A show robot must read as a swallow-tailed butterfly from below. This is the surface of its hindwing, with the tail.

Datum: the hindwing's hinge axis; s outward, y back from the servo flanges, in mm.

- The forewing's rear edge reaches y = 252, and the hindwing must swing past it.
- The printed root hub and its rod sockets reach s = 49 at the front and y = 279 at the rear.
- Rods glued to the surface: a spar from (26, 256) at 39° to the rear, 293 long; ribs from (32, 266) at 60°, 252 long, and from (85, 262) at 55°, 256 long; a tail rod from (169, 380) at 68°, 252 long. A springy 1.2 mm rod goes round the edge of the main lobe.
- Lift: 1.4 N in the downstroke.
- The pattern has one clear spot, closed later with film.
- A small hinge spring has to lift the wing, so mass is tight.
- 20 a year, for left and right.

Mass rules here, as the spring has to raise the whole wing. Ripstop polyester of 0.08 mm carries 1.4 N easily once it is glued to the rods. A laser cuts it and seals the edge in the same pass.

The front edge is straight, at y = 256: nearly 4 mm behind the forewing, so the two can pass. At the root the outline steps back to s = 52 and then slants to the rear, leaving the hub and its sockets uncovered.

The lobe is a smooth curve that the thin edge rod can follow. From it grows the tail, which narrows and then swells to a club about 45 mm wide, ending at y = 624. One rod runs up its middle and nearly to its end. The tail's own edges are free and will stream in the air, which suits a butterfly.

The whole piece measures about 265 × 368 mm. Turned over, it fits the other side.

The model, in FreeCAD:

```python
"""Hindwing skin."""

import FreeCAD as App
import Part
from FreeCAD import Vector

CLOTH = 0.08
HIND_EDGE = [(180, 256), (223, 305), (252, 364), (264, 415), (257, 458), (240, 486), (234, 502), (245, 527), (267, 562), (288, 595), (291, 613), (274, 624),
             (254, 621), (242, 600), (229, 560), (214, 529), (194, 511), (154, 499), (108, 470), (70, 420), (47, 360), (33, 303), (26, 284)]
HIND_ROOT = [(44, 281), (52, 268), (52, 256)]
HIND_WINDOW = [(130, 298), (154, 298), (166, 322), (150, 336), (136, 320)]


def spline(points, periodic=False):
    curve = Part.BSplineCurve()
    curve.interpolate(Points=[Vector(x, y, 0) for x, y in points], PeriodicFlag=periodic)
    return curve.toShape()


def window(points):
    return Part.Face(Part.Wire([spline(points, periodic=True)]))


edge = HIND_EDGE
root = HIND_ROOT
windows = [HIND_WINDOW]

panes = [window(points) for points in windows]
root_line = Part.makePolygon([Vector(x, y, 0) for x, y in [edge[-1], *root, edge[0]]])
outline = Part.Wire([spline(edge), *root_line.Edges])
skin = Part.Face(outline).extrude(Vector(0, 0, CLOTH))
for pane in panes:
    skin = skin.cut(pane.extrude(Vector(0, 0, CLOTH)))

result = skin
Part.show(result)
```
